This plate closes the front of a survey quadcopter's body from above and holds the two front arms, which fold. Datum: x from the centre line, y rearward from the aircraft's centre, in mm.

- Arm pivots at (±115, -111), with 7.9 mm journals.
- Each arm has a sprung latch pin, 9.92 mm thick with a 6 mm neck, 21 mm from the pivot. It locks at (±99.2, -97.2). Pressed, its neck swings 131° round the inboard side to (±115, -132).
- M3 studs at x = ±28 and ±58, y = -63 and -45.
- Nose block, 100 mm wide, front face at y = -197: M3 at (±43, -187), 2.9 mm screws at (±17, -189).
- Arm plugs, 18 mm long, lie crosswise beneath at (±46, -130). The inner half is taped to the plate; fingers must reach the outer half.
- A Wi-Fi adapter sits on top, a radio beneath.
- Each arm brings 4.7 N·m, shared with a lower plate.
- Tall boards begin at y = -27.
- Salt air; 50 a year.

The plate has to hold two latched pivots and let radio through, in salt air. I rout it from 2 mm phenolic laminate, which neither shields the aerials nor corrodes the aluminium bolted to it. Carbon would be stiffer but does both.

The outline spreads into two wings, about 290 mm across, so that the 8 mm pivot holes keep 13 mm of material to the nearest edge. Each latch gets a 6.2 mm slot on a 21 mm radius, with a 10.1 mm eye at its open end. The pin's body fills the eye; only its pressed neck can enter the slot.

A three-cornered window starts at x = 46, so the plug's inner half has plate above it and its outer half lies open to the fingers. About 15 mm remains between window and slot. The rear edge stops at y = -38, ahead of the boards. There is also a narrow slot each side at x = 33, and a 3 mm hole in each wing.

CAD program (build123d, mm):

```python
"""Front top plate."""

from build123d import *

M3_CLEAR = 3.4
PLATE_T = 2
NOSE_Y, TAIL_Y = -197, 220
FRONT_OUTLINE = [(50, NOSE_Y, 6), (148, -123, 8), (84, -48, 8), (62, -38, 8), (20, -38, 3), (17, -58, 5)]
FRONT_WINDOW = [(46, -83, 3), (46, -182, 3), (90, -143, 3)]
WING_HOLE, WING_HOLE_D = (97, -149), 3
ROOF_SLOT, ROOF_SLOT_L, STRAP_SLOT_W = (33, -106), 28, 4
STRAP_W = 20
SPINE_X = 43
CLAMP_Y = (-54, 134)
CLAMP_PITCH = (30, 18)
BLOCK_L = 20
BLOCK_SCREW_X = 43
NOSE_SCREW = (17, -189)
FRONT_PIVOT, FRONT_HEADING, FRONT_FOLD = (115, -111), -41, 131
PIVOT_D = 8
LOCK_R = 21
SLOT_W = 6.2
LATCH_BORE = 10
LATCH_EYE = LATCH_BORE + 0.1
BATTERY = (70, 168, 46)
SIDES = (1, -1)


def grid(across, along, x=0, y=0):
    """The four corners of a hole pattern."""
    return [(x + i * across / 2, y + j * along / 2) for i in SIDES for j in SIDES]


def both(points):
    """Points of the right half with their mirror images."""
    return [(side * x, *rest) for side in SIDES for x, *rest in points]


def rounded(corners):
    """A polygon from (x, y, corner radius)."""
    with BuildSketch() as shape:
        Polygon(*[c[:2] for c in corners], align=None)
        for x, y, r in corners:
            if r:
                fillet(shape.vertices().sort_by_distance((x, y, 0))[0], r)
    face = shape.sketch.face()
    return face if face.normal_at().Z > 0 else -face


def whole(half):
    """A plate's outline from its right half."""
    return rounded(half + [(-x, y, r) for x, y, r in reversed(half)])


def fold_cuts(pivot, heading, fold, eye=0):
    """Pivot holes and slots of a pair of arms; an upper plate has an eye for the latch at each slot's open end."""
    with BuildSketch() as cuts:
        with Locations(pivot):
            Circle(PIVOT_D / 2)
        with BuildLine(mode=Mode.PRIVATE) as track:
            CenterArc(pivot, LOCK_R, heading + 180, fold)
        SlotArc(track.wire(), SLOT_W)
        if eye:
            with Locations(track.wire() @ 0):
                Circle(eye / 2)
        mirror(about=Plane.YZ)
    return cuts.sketch


def strap_slots(y, x=BATTERY[0] / 2 + 1, length=STRAP_W + 5):
    with BuildSketch() as slots:
        with Locations(*both([(x, y)])):
            SlotOverall(length, STRAP_SLOT_W, rotation=90)
    return slots.sketch


CLAMP_HOLES = [both(grid(*CLAMP_PITCH, SPINE_X, y)) for y in CLAMP_Y]
BLOCK_Y = (NOSE_Y + BLOCK_L / 2, TAIL_Y - BLOCK_L / 2)
BLOCK_HOLES = [both([(BLOCK_SCREW_X, y)]) for y in BLOCK_Y]


def front_wings(eye=0):
    with BuildPart() as plate:
        extrude(whole(FRONT_OUTLINE), PLATE_T)
        for side in SIDES:
            extrude(rounded([(side * x, y, r) for x, y, r in FRONT_WINDOW]), PLATE_T, mode=Mode.SUBTRACT)
        extrude(fold_cuts(FRONT_PIVOT, FRONT_HEADING, FRONT_FOLD, eye), PLATE_T, dir=(0, 0, 1), mode=Mode.SUBTRACT)
        with Locations(*CLAMP_HOLES[0], *BLOCK_HOLES[0]):
            Hole(M3_CLEAR / 2)
        with Locations(*both([WING_HOLE])):
            Hole(WING_HOLE_D / 2)
    return plate.part


with BuildPart() as plate:
    add(front_wings(LATCH_EYE))
    extrude(strap_slots(ROOF_SLOT[1], ROOF_SLOT[0], ROOF_SLOT_L), PLATE_T, dir=(0, 0, 1), mode=Mode.SUBTRACT)
    with Locations(*both([NOSE_SCREW])):
        Hole(M3_CLEAR / 2)

result = plate.part
```
